This part hangs the port end of an outboard's steering drive on the engine's tilt axis, and closes the motor housing. 12 a year.

Datum is the drive's screw axis, seen from the side.
- Housing: 100 mm square, with an O-ring 76 across in its end face. Guide rods of 12 mm at 36 fore and aft, 34 below; M6 threads at 36 fore and aft, 36 above.
- Tilt axis: 99 aft, 128 below. A rod there has an M10 thread in its end; the spacer tube round it, 32 across, ends level with the housing's end face.
- Brake inside: three M3 screws on a 24 radius, one straight up. It must stay dry.
- The 7 mm screw end passes through to the outside.

The arm takes 1.75 kN across the boat. The well's side is 45 outboard of the housing, and the M10 bolt needs 13 to back out. Expect sea water.

The load acts square to the plate, so thickness counts. It comes in at the screw axis, 162 mm from the tilt bolt that holds the plate, so 1,750 N gives up to 284 N m there. With 15 mm of 6061-T6, 54 mm wide less the 10.5 mm hole, that falls on 1,630 mm³: 174 MPa, against a yield of 240 MPa. A thicker plate would eat the room for the bolt, whose head still has 21 mm behind it.

The outline is laser-cut: a 100 mm square that covers the housing, running down and aft to the tilt bolt. All holes are then drilled in a jig, as their positions align the drive. Rod holes are 12 mm, the housing screws get 6.6 and the tilt bolt 10.5.

A 16 mm hole on the screw axis, reamed to H8 after drilling, takes a lip seal for the 7 mm end. The brake's M3 holes are blind, 8 deep from the inner face and inside the O-ring, so they open no path for water. Tumbling breaks the edges before anodising.

The model, in CadQuery:

```python
"""Port arm."""

import math
import cadquery as cq

SIDES = (-1, 1)  # port, starboard
CLEAR = {3: 3.4, 4: 4.5, 5: 5.5, 6: 6.6, 8: 9, 10: 11, 12: 13.5}  # clearance holes


def sin(a):
    return math.sin(math.radians(a))


def cos(a):
    return math.cos(math.radians(a))


TILT = cq.Vector(4845, 0, 945)
STEER_X, STEER_RANGE = 4935, 30
TILLER_ARM = 203
SCREW_Z = 1073
YOKE_TRAVEL = TILLER_ARM * (1 - cos(STEER_RANGE))
SCREW = cq.Vector(STEER_X - TILLER_ARM + YOKE_TRAVEL / 2, 0, SCREW_Z)
HOUSING = 100
SUPPORT_T = 15
GUIDES = [(s * 36, -34) for s in SIDES]
TIE_D = 12
HOUSING_SCREWS, BRAKE_SCREWS = [(s * 36, 36) for s in SIDES], [(24 * cos(a), 24 * sin(a)) for a in (90, 210, 330)]
TILT_EYE = (SCREW.x - TILT.x, TILT.z - SCREW_Z)
OVERRIDE_SEAL = (7, 16)
ARM_HOLE = 10.5
BRAKE_THREAD = 8

half, (x, y) = HOUSING / 2, TILT_EYE
# corners (u, v, radius)
outline = [(half, half, 6), (-half, half, 6), (-half, -12, 30), (x - 34, y - 6, 18), (x + 2, y - 34, 18), (half, -half, 12)]

arm = cq.Workplane("XY").polyline([c[:2] for c in outline]).close().extrude(SUPPORT_T)
for u, v, radius in outline:
    arm = arm.edges("|Z").edges(cq.selectors.NearestToPointSelector((u, v, SUPPORT_T / 2))).fillet(radius)

arm = (
    arm.copyWorkplane(cq.Workplane("XY", origin=(0, 0, SUPPORT_T)))
    .pushPoints(GUIDES).hole(TIE_D)
    .pushPoints(HOUSING_SCREWS).hole(CLEAR[6])
    .pushPoints([TILT_EYE]).hole(ARM_HOLE)
    .pushPoints([(0, 0)]).hole(OVERRIDE_SEAL[1])
    # Blind, from the arm's inner face: they lie inside the O-ring.
    .pushPoints(BRAKE_SCREWS).hole(3, BRAKE_THREAD)
)

result = arm
```
